Please design the seal between a slide-in battery and the steel bulkhead of an outdoor robot.

The battery's flange has a groove 6.4 wide and 2.4 deep. Its centreline is a rectangle of 216 × 211 with corners of 14 radius. Six M6 screws, at 119 to either side of the centre and at heights of 0 and ±85, pull the flange flat onto the painted bulkhead, metal to metal. The bulkhead's window is 206 × 201.

Rain and track spray reach the joint. The battery comes out for service, and the seal must stay with it. We need 40 a year, and the groove may still move after the first trials.

The flange closes metal to metal, so the groove's depth fixes the squeezed height at 2.4 mm. A gasket 3 mm high is then compressed by a fifth, enough to follow paint and small waves between screws that stand up to 238 mm apart.

Rubber keeps its volume, so it needs room sideways. At 4 mm wide it spreads to 4 × 3 / 2.4 = 5 mm, inside the 6.4 groove. A strip as wide as the groove would fill it before the flange closed.

It is one closed frame, cut from 3 mm NBR sheet, with no joint to leak. A laser cuts it without a die, so a changed groove costs only a new file. The frame follows the groove's centreline, with the same rounded corners, and is bonded into the groove so that it leaves with the battery.

The part in build123d (millimetres):

```python
"""Battery gasket. y is the height above the ground, so the frame's centre lies at x = 0, y = 257.26; z = 0 is the face that meets the bulkhead."""

import math
from build123d import *

SIDES = {1: "left", -1: "right"}


def sin(degrees):
    return math.sin(math.radians(degrees))


def tan(degrees):
    return math.tan(math.radians(degrees))


def rim(points):
    """The closed wire through points (u, v) or (u, v, corner radius)."""
    edges, ends = [], []
    for before, p, after in zip([points[-1], *points], points, [*points[1:], points[0]]):
        here = Vector(p[0], p[1])
        a, b = (Vector(before[0], before[1]) - here).normalized(), (Vector(after[0], after[1]) - here).normalized()
        radius, half = p[2] if len(p) > 2 else 0, a.get_angle(b) / 2
        back = radius / tan(half)
        ends.append((here + a * back, here + (a + b).normalized() * (radius / sin(half) - radius) if radius else None, here + b * back))
    for (start, mid, end), (following, _, _) in zip(ends, [*ends[1:], ends[0]]):
        if mid is not None:
            edges.append(Edge.make_three_point_arc(start, mid, end))
        if (following - end).length > 1e-6:
            edges.append(Edge.make_line(end, following))
    return Wire(edges)


def outline(points, plane=Plane.XY):
    """The sketch inside rim(points), on a plane and facing the same way."""
    face = Face(rim(points))
    return plane * (face if face.normal_at().Z > 0 else Face(rim(points[::-1])))


def rectangle(u0, u1, v0, v1, radius=0):
    return [(u0, v0, radius), (u1, v0, radius), (u1, v1, radius), (u0, v1, radius)]


def prism(points, plane, start, end):
    """A body to cut or trim with: an outline pushed along its plane's normal."""
    return Solid.extrude(outline(points, plane.offset(start)), plane.z_dir * (end - start))


HULL_T = 4.76
HULL_FLOOR = 143
FLOOR_Z = HULL_FLOOR + HULL_T
BATTERY, BATTERY_Z = (200, 660, 195), FLOOR_Z + 12  # the case's width, length and height; the height of its underside above the ground
BATTERY_GASKET = (4, 3)


def round_battery(grow):
    """An outline that far outside the battery's case, seen from behind."""
    wide, _, high = BATTERY
    return rectangle(-wide / 2 - grow, wide / 2 + grow, BATTERY_Z - grow, BATTERY_Z + high + grow, 6 + grow)


def battery_seam(wide, start, end):
    """A frame of that width round the battery's case, between its window and its screws."""
    outer, inner = (prism(round_battery(8 + s * wide / 2), Plane.XY, start, end) for s in SIDES)
    return outer - inner


wide, high = BATTERY_GASKET
with BuildPart() as gasket:
    add(battery_seam(wide, 0, high))

result = gasket.part
```
